Where a level crossbar meets a leaning leg in a drone's landing gear, this joint ties the two, left and right, front and rear; 1,200 are needed a year. Both are 22 mm tubes whose axes cross at the datum, with 71° between the bar and the upward run of the leg. The leg passes straight through and has an M3 cross bolt 17 mm below the datum. The bar ends 17 mm from the datum and has its bolt at 33 mm. Both bolts run fore and aft, are 30 mm long and take locknuts 4 mm high. In a hard landing the bar pulls with 136 N. The joint lives close to the ground, in mud, spray and wash water.

A clamp round both tubes could slip, and the bolts are there anyway, so I make closed sleeves and let the bolts take the pull.

The leg's sleeve is 50 mm long and 28 mm across, with a 22.2 mm bore, so the tube slides through with 0.2 mm to spare. The branch stands off at 71°, 26 mm across. Its bore is blind: the floor, 17 mm from the datum, is a stop for the bar and keeps 1.4 mm of metal between the two bores at the thinnest place. The branch ends at 43 mm, 10 mm past its bolt.

A blind branch needs a drain. Without one, wash water that seeps in past the bolts would stand in the level bar up to their height, half its bore, where it corrodes the metal and can freeze. So a 4 mm hole goes through the underside of the branch, square to the branch and 22 mm from the datum. I ask the bar's designer to have the bar's lower wall drilled 4 mm through the same hole once the bar is bolted in.

The pull is light. On the bar's two 1.5 mm walls a 3 mm bolt bears with 136/(2 × 1.5 × 3) = 15 MPa.

Flat seats lie 12.5 mm either side of the middle, so a 30 mm bolt spans 25 mm and fills its nut. The part is the same from front and back, and one shape fits all four corners. I mill it from 6061-T6, with a 3 mm fillet where the branch joins.

The part in FreeCAD (millimetres):

```python
"""Crossbar tee."""

import math
import FreeCAD as App
import Part
from FreeCAD import Vector

TUBE_PLAY = 0.2
LEAD_IN = 0.5
LEG_D = 22
LEG_LEAN = 19
TEE_D, TEE_BRANCH_D, TEE_BLEND, TEE_BRANCH_L, TEE_BRANCH_FLOOR, TEE_BRANCH_BOLT = 28, 26, 3, 43, 17, 33
BAR_TEE_L = 50
BAR_TEE_BOLT = -17
BOLT_SEAT, BOLT_SEAT_D, BOLT_HOLE = 12.5, 10, 3.2
DRAIN_AT, DRAIN_D = 22, 4  # empties the bar; its lower wall is drilled through this hole
LEG_SEAT_D = LEG_D + TUBE_PLAY


def facing(origin, z, x):
    """A place whose z axis points the given way."""
    return App.Placement(origin, App.Rotation(x, z.cross(x), z, "ZXY"))


def tee_bolts(bolt_x, angle):
    return [(bolt_x, 0), (TEE_BRANCH_BOLT * math.cos(math.radians(angle)), TEE_BRANCH_BOLT * math.sin(math.radians(angle)))]


def tee(length, bolt_x, angle):
    """A sleeve along x with a blind branch in the xy plane."""
    along = Vector(math.cos(math.radians(angle)), math.sin(math.radians(angle)), 0)
    end = Vector(-length / 2, 0, 0)

    # the sleeve's seam lies at -y, clear of the blend
    sleeve = Part.makeCylinder(TEE_D / 2, length)
    sleeve.Placement = facing(end, Vector(1, 0, 0), Vector(0, -1, 0))
    branch = Part.makeCylinder(TEE_BRANCH_D / 2, TEE_BRANCH_L)
    branch.Placement = facing(Vector(0, 0, 0), along, Vector(0, 0, 1))
    part = sleeve.fuse(branch)
    part = part.makeFillet(TEE_BLEND, [e for e in part.Edges if isinstance(e.Curve, Part.BSplineCurve)])

    part = part.cut(Part.makeCylinder(LEG_SEAT_D / 2, length, end, Vector(1, 0, 0)))
    bore = Part.makeCylinder(LEG_SEAT_D / 2, TEE_BRANCH_L)
    bore.Placement = facing(along * TEE_BRANCH_FLOOR, along, Vector(0, 0, 1))
    part = part.cut(bore)
    mouths = [
        e for e in part.Edges
        if isinstance(e.Curve, Part.Circle)
        and abs(e.Curve.Radius - LEG_SEAT_D / 2) < 0.01
        and e.Curve.Center.Length > TEE_BRANCH_FLOOR + 1
    ]
    part = part.makeChamfer(LEAD_IN, mouths)

    for x, y in tee_bolts(bolt_x, angle):
        part = part.cut(Part.makeCylinder(BOLT_HOLE / 2, 2 * TEE_D, Vector(x, y, -TEE_D)))
        for side in (1, -1):
            part = part.cut(Part.makeCylinder(BOLT_SEAT_D / 2, 5, Vector(x, y, side * BOLT_SEAT), Vector(0, 0, side)))

    # through the underside only
    drain = Part.makeCylinder(DRAIN_D / 2, TEE_BRANCH_D, along * DRAIN_AT, Vector(-along.y, along.x, 0))
    return part.cut(drain)


BAR_TEE = (BAR_TEE_L, BAR_TEE_BOLT, 90 - LEG_LEAN)

result = tee(*BAR_TEE)
Part.show(result)
```
